The last gear of a toy's drive turns the rear axle at a quarter of its pinion's speed. It runs dry, inside a closed drum.

Stations are measured from the face of the axle's collar, toward the axle's near end:
- Axle seat: steel, 3.0 mm with a rolled knurl, from 0 to 4.6 mm, then tapering to the 2.5 mm journal at 5.1 mm. The collar is 4.4 mm across.
- Pinion: 10 teeth, module 0.5, 20 degrees, profile shift +0.35, teeth from 1.1 to 4.9 mm, centre 12.5 mm away.
- A wheel 14.7 mm across, on the pinion's shaft, ends at 1.1 mm.
- Drum: 11.7 mm inside radius. Beside the pinion, a wall stands at 5.1 mm.
- The axle floats 0.25 mm each way.
- Greatest torque: 9.7 mN·m, motor stalled.
- Quantity: 60,000 a year.

A quarter of the speed of 10 teeth means 40. The pinion is shifted by +0.35, so I shift this gear by −0.35 and the 12.5 mm centre distance stays nominal. The tips come to 20.7 mm, 1.35 mm inside the drum.

At stall the teeth carry 9.7 / 10 = 0.97 N, very little for acetal, which also runs without grease. It is injection moulded in a three-plate mould.

The teeth lie from 2.0 to 4.2 mm. That keeps them clear of the neighbouring wheel and the wall through all the axle's float, and always on the pinion. The hub is longer, 5.1 mm, to use the whole seat. Its 2.92 bore presses on the 3.0 knurl, with a chamfer at the end that stops on the collar. Shallow grooves on both faces thin the web to 1 mm, near the rim's 1.2 mm. The ring inside them, from the bore to 8.4 mm across, stays 2.2 mm thick and cools last, so the mould must allow for its greater shrinkage.

CAD program (build123d, mm):

```python
"""Axle gear.

z runs along the axle from its middle. The collar's face lies at z = -13.2, and the brief's stations count from there toward -z.
"""

from math import acos, cos, pi, radians, sin, tan
from build123d import *

SIDES = (-1, 1)  # left, right
LEAD_IN = 0.3
AXLE_SEAT_D = 3
KNURL_FIT = 0.08
MODULE, PRESSURE_ANGLE = 0.5, 20
WHEEL_FORM = (-0.35, 1.05, 1.25, 0.06)
AXLE_TEETH = 40
AXLE_GEAR_X, AXLE_GEAR_FACE, AXLE_GEAR_HUB, AXLE_GEAR_DISH = -17.4, 2.2, (-18.3, -13.2, 5.6), (4.2, 8, 0.6)


def level(z):
    """Level plane: x and y."""
    return Plane.XY.offset(z)


def outline(plane, points, radius=0):
    clockwise = sum(a[0] * b[1] - a[1] * b[0] for a, b in zip(points, [*points[1:], points[0]])) < 0
    with BuildSketch(plane) as sketch:
        Polygon(*(points[::-1] if clockwise else points), align=None)
        if radius:
            fillet(sketch.vertices(), radius)
    return sketch.sketch


def slab(plane, u0, u1, v0, v1, radius=0):
    return outline(plane, [(u0, v0), (u1, v0), (u1, v1), (u0, v1)], radius)


def discs(plane, centres, diameter):
    with BuildSketch(plane) as sketch:
        with Locations(*centres):
            Circle(diameter / 2)
    return sketch.sketch


def disc(plane, u, v, diameter):
    return discs(plane, [(u, v)], diameter)


def teeth(plane, count, form):
    """Involute spur teeth; one points along the plane's first axis."""
    shift, addendum, dedendum, backlash = form
    pitch, angle = MODULE * count / 2, radians(PRESSURE_ANGLE)
    base, root, tip = pitch * cos(angle), pitch + MODULE * (shift - dedendum), pitch + MODULE * (shift + addendum)
    involute = lambda a: tan(a) - a
    half = lambda r: (MODULE * (pi / 2 + 2 * shift * tan(angle)) - backlash) / (2 * pitch) + involute(angle) - involute(acos(min(base / r, 1)))
    low, edges = max(base, root), []
    flank = [low + (tip - low) * t for t in (0, 0.1, 0.3, 0.65)] + [tip]
    for k in range(count):
        at = lambda r, s, n=k: (r * cos(2 * pi * n / count + s * half(r)), r * sin(2 * pi * n / count + s * half(r)), 0)
        for s in SIDES:
            edges += [Edge.make_three_point_arc(*(at(r, s) for r in radii)) for radii in (flank[:3], flank[2:])]
            if low > root:
                edges.append(Edge.make_line(at(root, s), at(low, s)))
        edges += [Edge.make_line(at(tip, -1), at(tip, 1)), Edge.make_line(at(root, 1), at(root, -1, k + 1))]
    with BuildSketch(plane) as sketch:
        add(Face(Wire(edges)))
    return sketch.sketch


start, end, hub = AXLE_GEAR_HUB
inner, outer, depth = AXLE_GEAR_DISH
with BuildPart() as gear:
    extrude(teeth(level(AXLE_GEAR_X), AXLE_TEETH, WHEEL_FORM), AXLE_GEAR_FACE)
    for z, way in ((AXLE_GEAR_X, 1), (AXLE_GEAR_X + AXLE_GEAR_FACE, -1)):  # an even web
        revolve(slab(Plane.XZ, inner, outer, z, z + way * depth), Axis.Z, mode=Mode.SUBTRACT)
    extrude(disc(level(start), 0, 0, hub), end - start)
    extrude(disc(level(start), 0, 0, AXLE_SEAT_D - KNURL_FIT), end - start, mode=Mode.SUBTRACT)
    extrude(disc(level(end), 0, 0, AXLE_SEAT_D + 2 * LEAD_IN), -0.6, taper=45, mode=Mode.SUBTRACT)

result = gear.part
```
